One sleeve goes on each of 100,000 MPO plugs a year. It keeps the port's latches shut at rest and frees them when two fingers draw it back 2.6 mm. Take the rear faces of the housing's stops as datum, forward positive, in mm.

The housing body is 9.54 x 5.7 with 0.8 corners; the stops, 1.3 wide and 0.35 high, sit 1.7 off axis on both flats, and take a 50 N push. Latches under 3 high lie at 0.8 to 3.0. The port allows 12.4 x 7.7 outside, and 10.85 to 11.05 inside over the latches.

Two coils, 1.1 in diameter, 4.87 off axis, push forward at 0 from -9.1 with 3 to 5.5 N together; they lie in housing grooves of 0.65 radius, which run on to 0.8. A flange at -11.9 ends the stroke; its two pegs, 1.1 in diameter and in line with the coils, back them at -9.1 and run into the sleeve as it is drawn. 400 matings, -40 to 85 °C.

Sliding and springing back hundreds of times calls for a low-friction plastic: acetal, injection moulded.

The length follows from the stroke. The rear end lies at -9.3, 2.6 mm from the flange. The front end lies at 3.4, so it covers the latches by 0.4 mm at rest and clears them back to 0.8 when drawn.

The bore leaves 0.1 mm a side on the housing. Two round lugs, 1.1 mm in diameter and 0.8 mm long, stand into the housing's grooves and cover the whole end of each coil. Grooves for the stops begin at the datum; the step there is the forward stop.

Over the latches the channel is 10.87 mm wide, opening to 10.92 with draft, and its mouth has a 0.2 mm lead-in. Two cores meet at the back of the lugs, so the bore widens towards both ends.

Crowned flanks with four shallow grooves each give the fingers hold, and an arrow shows the pull.

CAD program (FreeCAD, mm):

```python
"""Sleeve. x runs forward from its rear end, which lies 9.3 behind the datum, the rear faces of the housing's stops."""

import math

import FreeCAD as App
import Part
from FreeCAD import Vector

DRAFT = 0.5
PLAY = 0.1  # a side, between mouldings
NOSE_W = 8.44
BODY_W = 9.54
LATCH_H = 3
BODY_H = 5.7
BODY_R = 0.8
STOP_YS = (-1.7, 1.7)
STOP_W = 1.3
STOP_H = 0.35
SLEEVE_L, SLEEVE_W, SLEEVE_H, SLEEVE_CROWN, SLEEVE_R = 12.7, 12.4, 7.7, 0.7, 0.5
PANEL_X, PANEL_L, PANEL_DEPTH = 1.8, 7, 0.1
ARROW_X, ARROW_L, ARROW_W = 3.3, 1.9, 2.2
GRIPS, GRIP_X, GRIP_PITCH, GRIP_R, GRIP_DEPTH = 4, 2.3, 2.1, 1.3, 0.15
LUG_X, LUG_L = 9.3, 0.8  # seats of the sleeve springs
CHANNEL_W, CHANNEL_LEAD = 10.87, 0.2  # over the port's latches; its draft opens it to 10.92, and the standard takes 10.85 to 11.05
RETURN_D = 1.1
RETURN_Y = (NOSE_W + RETURN_D) / 2 + PLAY


def wire(*curves):
    return Part.Wire([curve.toShape() for curve in curves])


def rectangle(x, width, height):
    """A rectangle across the plug at x."""
    y, z = width / 2, height / 2
    return Part.makePolygon(
        [Vector(x, -y, -z), Vector(x, y, -z), Vector(x, y, z), Vector(x, -y, z), Vector(x, -y, -z)]
    )


def flared(x, length, section, draft=DRAFT):
    """A section that starts at x and opens by the draft; section(x, grow) draws it at x, wider and higher by grow."""
    grow = 2 * abs(length) * math.tan(math.radians(draft))
    return Part.makeLoft([section(x, 0), section(x + length, grow)], True)


def guide(x, grow):
    y = (BODY_W + 2 * PLAY + grow) / 2
    z = (BODY_H + 2 * PLAY + grow) / 2
    r = BODY_R + PLAY + grow / 2
    m = r * (1 - math.sqrt(0.5))  # from the sides to the middle of a corner's arc
    return wire(
        Part.LineSegment(Vector(x, -y + r, -z), Vector(x, y - r, -z)),
        Part.Arc(Vector(x, y - r, -z), Vector(x, y - m, -z + m), Vector(x, y, -z + r)),
        Part.LineSegment(Vector(x, y, -z + r), Vector(x, y, z - r)),
        Part.Arc(Vector(x, y, z - r), Vector(x, y - m, z - m), Vector(x, y - r, z)),
        Part.LineSegment(Vector(x, y - r, z), Vector(x, -y + r, z)),
        Part.Arc(Vector(x, -y + r, z), Vector(x, -y + m, z - m), Vector(x, -y, z - r)),
        Part.LineSegment(Vector(x, -y, z - r), Vector(x, -y, -z + r)),
        Part.Arc(Vector(x, -y, -z + r), Vector(x, -y + m, -z + m), Vector(x, -y + r, -z)),
    )


def spring_slot(x, grow):
    y = RETURN_Y - PLAY / 2
    r = (RETURN_D + 2 * PLAY + grow) / 2
    return wire(
        Part.LineSegment(Vector(x, -y, -r), Vector(x, y, -r)),
        Part.Arc(Vector(x, y, -r), Vector(x, y + r, 0), Vector(x, y, r)),
        Part.LineSegment(Vector(x, y, r), Vector(x, -y, r)),
        Part.Arc(Vector(x, -y, r), Vector(x, -y - r, 0), Vector(x, -y, -r)),
    )


def stop_channel(x, grow):
    return rectangle(x, STOP_W + 3 * PLAY + grow, BODY_H + 2 * (STOP_H + PLAY) + grow)


def latch_channel(x, grow):
    return rectangle(x, CHANNEL_W + grow, LATCH_H + grow)


def sleeve_bores():
    """The sleeve's bore: behind its lugs with channels for the springs, before them with channels for stops and latches."""
    rear = flared(LUG_X, -LUG_X, guide).fuse(flared(LUG_X, -LUG_X, spring_slot))

    front = flared(LUG_X, SLEEVE_L - LUG_X, guide)
    for y in (-RETURN_Y, RETURN_Y):  # the lugs cover the springs' whole ends
        front = front.cut(Part.makeCylinder(RETURN_D / 2, LUG_L, Vector(LUG_X, y, 0), Vector(1, 0, 0)))
    for y in STOP_YS:
        front = front.fuse(flared(LUG_X, SLEEVE_L - LUG_X, stop_channel).translated(Vector(0, y, 0)))
    front = front.fuse(flared(LUG_X + LUG_L, SLEEVE_L - LUG_X - LUG_L, latch_channel))
    # lead-in for the latches
    front = front.fuse(flared(SLEEVE_L - CHANNEL_LEAD, CHANNEL_LEAD, latch_channel, draft=45))
    return [rear, front]


flank_r = (SLEEVE_H**2 / 4 + SLEEVE_CROWN**2) / (2 * SLEEVE_CROWN)
flank_ys = (flank_r - SLEEVE_W / 2, SLEEVE_W / 2 - flank_r)

edge_y, edge_z = SLEEVE_W / 2 - SLEEVE_CROWN, SLEEVE_H / 2
outline = wire(
    Part.LineSegment(Vector(0, -edge_y, -edge_z), Vector(0, edge_y, -edge_z)),
    Part.Arc(Vector(0, edge_y, -edge_z), Vector(0, SLEEVE_W / 2, 0), Vector(0, edge_y, edge_z)),
    Part.LineSegment(Vector(0, edge_y, edge_z), Vector(0, -edge_y, edge_z)),
    Part.Arc(Vector(0, -edge_y, edge_z), Vector(0, -SLEEVE_W / 2, 0), Vector(0, -edge_y, -edge_z)),
)
sleeve = Part.Face(outline).extrude(Vector(SLEEVE_L, 0, 0))
long_edges = [edge for edge in sleeve.Edges if edge.BoundBox.XLength > SLEEVE_L / 2]
sleeve = sleeve.makeFillet(SLEEVE_R, long_edges)

for y in flank_ys:  # finger grooves follow the crowned flanks
    for k in range(GRIPS):
        groove = Part.makeTorus(
            flank_r + GRIP_R - GRIP_DEPTH,
            GRIP_R,
            Vector(GRIP_X + k * GRIP_PITCH, y, 0),
            Vector(1, 0, 0),
        )
        sleeve = sleeve.cut(groove)

# sunk panels, with the arrow left standing
panel_z = SLEEVE_H / 2 - PANEL_DEPTH
arrow = Part.Face(
    Part.makePolygon(
        [
            Vector(ARROW_X, 0, panel_z),
            Vector(ARROW_X + ARROW_L, -ARROW_W / 2, panel_z),
            Vector(ARROW_X + ARROW_L, ARROW_W / 2, panel_z),
            Vector(ARROW_X, 0, panel_z),
        ]
    )
).extrude(Vector(0, 0, PANEL_DEPTH))
panel = Part.makeBox(PANEL_L, SLEEVE_W, PANEL_DEPTH, Vector(PANEL_X, -SLEEVE_W / 2, panel_z)).cut(arrow)
sleeve = sleeve.cut(panel).cut(panel.mirror(Vector(0, 0, 0), Vector(0, 0, 1)))

for bore in sleeve_bores():
    sleeve = sleeve.cut(bore)

result = sleeve.removeSplitter()
Part.show(result)
```
